Five of these plates, laid end to end at 540 mm pitch, form a router's clamping table, 1,500 mm wide. T-slots for M16 clamps (18 mm, ISO 299) must run across the table and keep one even pitch over the joints. Measure from the middle of a plate's front edge. Five steel bars, 60 mm wide, run lengthwise under the plates at 0, ±300 and ±686 mm; each has M10 threads 72 and 420 mm behind that edge. The lowest tool tip passes 46 mm above the bars, so the plate must stay below that. One plate may have to carry a whole 1,000 kg blank, with 1 kN of cutting force. Chips and dust cover it daily. Make 200 a year.

Grey iron, sand-cast, gives a thick slotted top with a hollowed underside in one piece, and 200 a year pays for a pattern. The plate is 45 mm thick and 539 long, which leaves a 1 mm joint.

Three slots at 180 mm divide the 540 mm pitch evenly. Each has an 18 mm deep neck over a foot 30 wide and 12 high, with 15 mm of iron below.

Twelve pockets, 22 mm deep, lie between slots and bars, and save nearly 50 kg. They have 5° of draft and 20 mm corners so that the pattern draws. Solid lands remain over every bar, where ten counterbored M10 screws hold the plate. Over the widest gap, 386 mm, 10 kN spread out gives 124 N m, and 1 kN of cutting force at mid-gap adds 97. The 23 mm skin over the pockets, 313 mm wide in all, sees 8 MPa.

The model, in CadQuery:

```python
"""Table plate."""

import cadquery as cq

BOTH = (-1, 1)


def row(count, pitch, middle=0):
    """Evenly spaced places about a middle."""
    return [middle + (k - (count - 1) / 2) * pitch for k in range(count)]


CLEAR = {3: 3.4, 4: 4.5, 5: 5.5, 6: 6.6, 8: 9, 10: 11, 12: 13.5, 16: 17.5}  # ISO 273 medium
SINK = {5: (10, 5.5), 6: (11, 6.5), 8: (15, 8.5), 10: (18, 10.5)}  # DIN 974 counterbores: across, deep
TABLE_W = 1500
TABLE_T = 45
PLATE_PITCH = 540
PLATE_GAP = 1
SLOT_YS = row(3, 180, 330)
SLOT_W, SLOT_NECK, SLOT_FOOT_W, SLOT_FOOT_H = 18, 18, 30, 12  # ISO 299, for M16 clamps
BEARER_XS = (-686, -300, 0, 300, 686)
PLATE_BOLT_YS = (72, 420)
CELL_XS, CELL_YS, CELL_DEPTH, CELL_R, CELL_DRAFT = ((45, 255), (345, 640)), ((22, 115), (185, 295), (365, 475)), 22, 20, 5


def table_blank():
    """A table plate with its cored underside."""
    length = PLATE_PITCH - PLATE_GAP
    plate = cq.Workplane("XY", origin=(0, length / 2, 0)).rect(TABLE_W, length).extrude(-TABLE_T)
    for s, (x0, x1), (y0, y1) in [(s, xs, ys) for s in BOTH for xs in CELL_XS for ys in CELL_YS]:
        cell = (
            cq.Workplane("XY", origin=(s * (x0 + x1) / 2, (y0 + y1) / 2, -TABLE_T))
            .placeSketch(cq.Sketch().rect(x1 - x0, y1 - y0).vertices().fillet(CELL_R))
            .extrude(CELL_DEPTH, taper=CELL_DRAFT)
            .faces(">Z")
            .edges()
            .fillet(6)
        )
        plate = plate.cut(cell)
    return plate


necks = (
    cq.Workplane("YZ")
    .pushPoints([(y, -SLOT_NECK / 2) for y in SLOT_YS])
    .rect(SLOT_W, SLOT_NECK)
    .extrude(TABLE_W / 2, both=True)
)
feet = (
    cq.Workplane("YZ")
    .pushPoints([(y, -SLOT_NECK - SLOT_FOOT_H / 2) for y in SLOT_YS])
    .rect(SLOT_FOOT_W, SLOT_FOOT_H)
    .extrude(TABLE_W / 2, both=True)
)

plate = (
    table_blank()
    .cut(necks)
    .cut(feet)
    .copyWorkplane(cq.Workplane("XY"))
    .pushPoints([(x, y) for x in BEARER_XS for y in PLATE_BOLT_YS])
    .cboreHole(CLEAR[10], *SINK[10])
)

result = plate
```
